In a robot's forearm drive, a thin tube bends the wrist. This wheel turns the tube. All distances run rearward from the back face of the tube's rear bearing.

- Tube: 15 mm outside, 11 mm bore, ending at 15 mm.
- Bearing: 15 × 24 × 5. The wheel rests against its inner ring and fixes the tube lengthwise.
- Another gear, wider than this one, ends level with the bearing and turns at a different speed.
- Mating pinion: 30 teeth, module 1.5, from 1 to 14 mm, centres 69.75 mm. Its motor is shifted on its screws to set the backlash.
- A fixed plate stands at 16 mm, with a 50 mm hole round the tube's axis. In that hole, from 17 mm on, a 26 mm coupling turns on the shaft that runs inside the tube.
- Peak torque on the tube is 7.5 N m; the room is packed with grease.
- The wheel goes on from behind, after the bearing and before the coupling, the plate and the pinion.
- 200 a year.

Centres of 69.75 mm with a 30-tooth pinion leave 63 teeth here, 97.5 mm across the tips. The tooth load is only 7.5 / 0.047 = 160 N, so 11 mm of face is ample.

The harder question is the tube. Its wall is 2 mm, too thin for a keyway, and a press fit would have to be driven on against a small bearing. I recess the wheel 28 mm wide and 10 mm deep for a keyless locking bush, which slides on and is then tightened from behind.

In front, a 17.5 mm nose touches only the bearing's inner ring. The 36 mm step behind it stays 1 mm off the neighbouring gear, and the teeth stay 2 mm off. The wheel ends at 13 mm, 3 mm short of the plate. The heads of the bush's M3 screws stand out to 16 mm, within the plate's hole and 1 mm short of the coupling. It is turned, hobbed and case-hardened in 16MnCr5, with ground bores.

The part in build123d (millimetres):

```python
"""Tube wheel. Stops on the tube's rear bearing; a locking bush in its recess clamps it.
z runs rearward, and the bearing's back face lies at z = 92."""

import math
from build123d import *

LEAD = 0.5  # usual edge break; this wheel's edges get 0.3
BOND = 0.03  # sliding clearance on the tube, on the diameter
B6802 = (15, 24, 5)
M4 = 1.5
Z_TUBE_WHEEL = 63
TUBE_WHEEL_SPAN = (94, 105)
LOCKING_BUSH = (15, 28, 10)
ROLL_GEAR_SPAN = (76, 92)
TUBE_D = B6802[0]


def turned(start, outside, inside=None, edge=LEAD):
    """Half section for a revolve about z. Steps are (diameter, up to z), or (from diameter, to diameter, up to z); square outer corners are broken."""
    def side(steps):
        z, points = start, []
        for *d, end in steps:
            points += [(d[0] / 2, z), (d[-1] / 2, end)]
            z = end
        return points
    corners = side(outside) + side(inside or [(0, outside[-1][-1])])[::-1]
    corners = [Vector(*p) for k, p in enumerate(corners) if p != corners[k - 1]]
    corners = [p for k, p in enumerate(corners) if abs((p - corners[k - 1]).cross(corners[(k + 1) % len(corners)] - p).Z) > 1e-9]
    points = []
    for k, p in enumerate(corners):
        a, b = corners[k - 1] - p, corners[(k + 1) % len(corners)] - p
        size = min(edge, 0.3 if min(a.length, b.length) < 2.5 else edge)
        square = abs(a.dot(b)) < 1e-9 and a.cross(b).Z < 0 and p.X > 0 and min(a.length, b.length) >= 0.95
        points += [p + a.normalized() * size, p + b.normalized() * size] if square and edge else [p]
    return Face(Wire.make_polygon([(p.X, 0, p.Y) for p in points]))


def gear_outline(module, teeth, z, backlash):
    """Involute teeth of 20 degrees, one of them on +x."""
    pitch = module * teeth / 2
    base, root, tip = pitch * math.cos(math.radians(20)), pitch - 1.25 * module, pitch + module
    involute = lambda r: math.tan(a := math.acos(min(base / r, 1))) - a
    half = lambda r: (math.pi * module / 2 - backlash) / (2 * pitch) + involute(pitch) - involute(r)
    low = max(base, root + 0.3 * module)
    flank = [(root, half(low) + 0.2 * module / root)] + [(r := low + (tip - low) * k / 4, half(r)) for k in range(5)]
    edges, step = [], math.tau / teeth
    for k in range(teeth):
        rise, fall, after = ([Vector(r * math.cos(n * step + s * a), r * math.sin(n * step + s * a), z) for r, a in flank] for n, s in ((k, -1), (k, 1), (k + 1, -1)))
        edges += [Edge.make_line(*rise[:2]), Edge.make_three_point_arc(*rise[1::2]), Edge.make_three_point_arc(rise[-1], Vector(tip * math.cos(k * step), tip * math.sin(k * step), z), fall[-1]),
                  Edge.make_three_point_arc(*fall[:0:-2]), Edge.make_line(fall[1], fall[0]), Edge.make_line(fall[0], after[0])]
    return Face(Wire(edges))


def cut_teeth(module, teeth, span, backlash=0):
    """Takes the tooth gaps out of a blank."""
    rim = Face(Wire.make_circle(module * (teeth / 2 + 1) + 1, Plane.XY.offset(span[0])), [gear_outline(module, teeth, span[0], backlash).outer_wire()])
    extrude(rim, amount=span[1] - span[0], dir=(0, 0, 1), mode=Mode.SUBTRACT)


def tip_d(module, teeth):
    return module * (teeth + 2)


low, top = TUBE_WHEEL_SPAN
with BuildPart() as wheel:
    revolve(turned(ROLL_GEAR_SPAN[1], [(17.5, low - 1), (LOCKING_BUSH[1] + 8, low), (tip_d(M4, Z_TUBE_WHEEL), top)], [(TUBE_D + BOND, top - LOCKING_BUSH[2]), (LOCKING_BUSH[1], top)], 0.3), Axis.Z)
    cut_teeth(M4, Z_TUBE_WHEEL, TUBE_WHEEL_SPAN)

result = wheel.part
```
